- Carries a servo motor's rotor and drives a belt pulley.
- Datum: mounting face, rearward positive.
- Pulley end: 9 mm diameter, ending 20 mm ahead of the face; key 3 × 3 × 14, flush with the end; M3 end thread.
- Bearings: 12 mm bore at 7 to 15 mm, which fixes the shaft both ways; 8 mm bore at 116.5 to 123.5 mm.
- Rotor: three iron cores, 13 mm bore, each 25 mm long, from 26 to 101 mm. They slide on from the rear. Each has a keyway for a 2 × 2 × 20 key, reaching radius 7.5; the three keys stand in one line.
- Encoder: taper plug, 6.5 to 5 mm over 4.5 mm, seated at 131 mm and drawn in by an M3 screw that reaches forward to 120 mm.
- Loads: 200 N across at −10 mm, 75 N thrust either way, 4.09 N m peak, 3,000 rpm.
- 5,000 a year.

Stress is low, so plain C45 will do, turned from bar with its seats ground. At the step behind the pulley end, bending is 200 × 9/71.6 = 25 MPa. Under the keyway a 7.2 mm circle remains, with 4,090/73 = 56 MPa of torsion at peak. A 0.5 mm fillet eases the step.

A 16 mm collar from 15 to 26 mm does two jobs: the front bearing rests on one side, the first core on the other. A circlip groove at 7 mm holds the bearing the other way.

Behind the collar every diameter is smaller than the last, so cores and rear bearing slide on from the rear. The core seat is 12.97 mm, a sliding fit for bonding, which spares the cores the hoop stress of a press fit.

The pulley keyway and the three key pockets lie in one line and are milled in one clamping. The rear end has the encoder's taper, with its thread deeper in.

The model, in build123d:

```python
"""Shaft."""

from math import radians, tan
from build123d import *

UP = (Align.CENTER, Align.CENTER, Align.MIN)
DOWN = (Align.CENTER, Align.CENTER, Align.MAX)
LEAD_IN = 0.5
EDGE_BREAK = 0.3
M25 = 2.5
M3 = 3
PITCH = {M25: 0.45, M3: 0.5}
FRONT_BORE = 12
FRONT_W = 8
FRONT_Z = 7
REAR_BORE = 8
REAR_Z = 116.5
FRONT_JOURNAL, REAR_JOURNAL = (d + 0.005 for d in (FRONT_BORE, REAR_BORE))  # k5
SHAFT_CLIP_T = 1
SHAFT_CLIP_GROOVE = 11.5
CLIP_PLAY = 0.1
SHAFT_D, SHAFT_OUT, SHAFT_STEP, SHAFT_CHAMFER, SHAFT_FILLET = 9, 20, -1, 0.7, 0.5
KEY_W = 3
KEYWAY_W, KEYWAY_DEPTH, KEYWAY_L = KEY_W - 0.02, 1.8, 16.5  # P9
END_TAP_L, END_DRILL_L, CENTRE_D = 9, 11, 4.4
COLLAR_D, CORE_SEAT_D, NECK_D, SHAFT_END = 16, 12.97, 11, 131  # the cores slide on and are bonded
TAPER_D, TAPER_SMALL_D, TAPER_L, TAPER_ROOM, TAPER_TAP_L, TAPER_DRILL_L = 6.5, 5, 4.5, 5.5, 7, 9  # encoder taper 1 : 3
ROWS = 3
ROW_L = 25
CORE_KEY_W = 2
CORE_KEY_L = 20
CORE_KEY_SUNK = 1.2
CORE_KEYWAY_W = CORE_KEY_W - 0.02  # P9
STACK_Z = 26
STACK_L = ROWS * ROW_L
STACK_END = STACK_Z + STACK_L


def turned(points):
    """The half section (r, z) of a round piece."""
    with BuildSketch(Plane.XZ) as section:
        Polygon(*points, align=None)
    return section.sketch


def ring(outside, bore, z0, z1):
    with BuildPart() as tube:
        with BuildSketch(Plane.XY.offset(z0)):
            Circle(outside / 2)
            if bore:
                Circle(bore / 2, mode=Mode.SUBTRACT)
        extrude(amount=z1 - z0)
    return tube.part


def tapped(d, tap_l, drill_l):
    """A blind tapped hole from z = 0 downward, with the point of its 140 degree drill."""
    r = (d - PITCH[d]) / 2
    with BuildPart() as room:
        revolve(turned([(0, 0), (d / 2, 0), (d / 2, -tap_l), (r, -tap_l), (r, -drill_l), (0, -drill_l - r * tan(radians(20)))]), Axis.Z)
    return room.part


ROW_MIDDLES = [STACK_Z + ROW_L * (k + 0.5) for k in range(ROWS)]

steps = [(SHAFT_D, SHAFT_STEP), (FRONT_JOURNAL, FRONT_Z + FRONT_W), (COLLAR_D, STACK_Z),
         (CORE_SEAT_D, STACK_END + LEAD_IN), (NECK_D, REAR_Z), (REAR_JOURNAL, SHAFT_END)]

def rim(d, z):
    return shaft.edges().filter_by(GeomType.CIRCLE).filter_by(lambda e: abs(e.radius - d / 2) + abs(e.arc_center.Z - z) < 0.001)

with BuildPart() as shaft:
    start = -SHAFT_OUT
    for d, end in steps:
        add(ring(d, 0, start, end))
        start = end
    chamfer(rim(SHAFT_D, -SHAFT_OUT), SHAFT_CHAMFER)
    fillet(rim(SHAFT_D, SHAFT_STEP), SHAFT_FILLET)
    chamfer(rim(FRONT_JOURNAL, SHAFT_STEP), EDGE_BREAK)
    for d, end in steps[3:]:
        chamfer(rim(d, end), EDGE_BREAK)
    add(ring(COLLAR_D, SHAFT_CLIP_GROOVE, FRONT_Z - SHAFT_CLIP_T - CLIP_PLAY, FRONT_Z), mode=Mode.SUBTRACT)
    # Keyway, open at the front
    with BuildSketch(Plane.YZ.offset(SHAFT_D / 2 - KEYWAY_DEPTH)):
        with Locations((0, -SHAFT_OUT)):
            SlotOverall(2 * KEYWAY_L, KEYWAY_W, rotation=90)
    extrude(amount=KEY_W, mode=Mode.SUBTRACT)
    # A pocket for the key of each core
    with BuildSketch(Plane.YZ.offset(CORE_SEAT_D / 2 - CORE_KEY_SUNK)):
        with Locations(*[(0, z) for z in ROW_MIDDLES]):
            SlotOverall(CORE_KEY_L, CORE_KEYWAY_W, rotation=90)
    extrude(amount=CORE_KEY_W, mode=Mode.SUBTRACT)
    add(Pos(0, 0, -SHAFT_OUT) * Rot(180, 0, 0) * tapped(M3, END_TAP_L, END_DRILL_L), mode=Mode.SUBTRACT)
    with Locations((0, 0, -SHAFT_OUT)):
        Cone(CENTRE_D / 2, 0, CENTRE_D / 2 / tan(radians(30)), align=UP, mode=Mode.SUBTRACT)
    # Taper seat and thread for the encoder
    with Locations((0, 0, SHAFT_END)):
        Cone(TAPER_SMALL_D / 2, TAPER_D / 2, TAPER_L, align=DOWN, mode=Mode.SUBTRACT)
        Cylinder(TAPER_SMALL_D / 2, TAPER_ROOM, align=DOWN, mode=Mode.SUBTRACT)
    add(Pos(0, 0, SHAFT_END - TAPER_ROOM) * tapped(M3, TAPER_TAP_L, TAPER_DRILL_L), mode=Mode.SUBTRACT)

result = shaft.part
```
